A bedside table's top is a frame of lacquered oak, 36 mm thick, with an opening of 362 x 294 mm that needs a filling flush with the frame and matching it, able to carry 400 N, about 41 kg, in the middle. Round the opening runs a groove 9 mm deep and 9 mm high, starting 18 mm above the frame's underside; at each corner one of the two grooves ends in the 20 mm radius of its cutter, centred 11 mm in from the edge it is cut in and 6 mm in from the opening's other edge. Humidity varies from 35% to 65% over the year, and the yearly need is 3,000.

Solid oak 294 mm across the grain would move about 3 mm over the year and push the frame apart. MDF with oak veneer on both faces looks the same, stays its size and can be glued in all round.

The board is 18 mm thick, which brings its face flush when it sits on the groove's lower side. With 400 N in the middle, a strip as wide as its 294 mm span sees 1.85 N/mm².

The show face is exactly 362 x 294 mm, so that no gap appears. The tongue is cut from the upper face only. At 8 mm long and 8.8 mm thick, it is a little smaller than its groove, so it cannot hold the joint open. Its corners have a 15 mm radius, because square ones would foul the rounded ends of the grooves. The router sizes and tongues it, and it is then lacquered.

The part in CadQuery (millimetres):

```python
"""Top panel."""

import cadquery as cq

BASE_D = 412
BASE_W = 462
PANEL_T = 18
OVERHANG = 10
REAR_OVERHANG = 2
TOP_FRONT_W, MEMBER_W = 70, 60
SLOT_W = 9
TONGUE, TONGUE_R = 8, 15
FIT = 0.2  # play for glue
TOP_W, TOP_SIDE_L = BASE_W + 2 * OVERHANG, BASE_D + OVERHANG + REAR_OVERHANG - TOP_FRONT_W
FIELD_W, FIELD_D = TOP_W - 2 * MEMBER_W, TOP_SIDE_L - MEMBER_W

field = cq.Workplane("XY").rect(FIELD_W, FIELD_D).extrude(PANEL_T)
tongue = (
    cq.Workplane("XY")
    .rect(FIELD_W + 2 * TONGUE, FIELD_D + 2 * TONGUE)
    .extrude(SLOT_W - FIT)
    .edges("|Z")
    .fillet(TONGUE_R)
)

result = field.union(tongue)
```
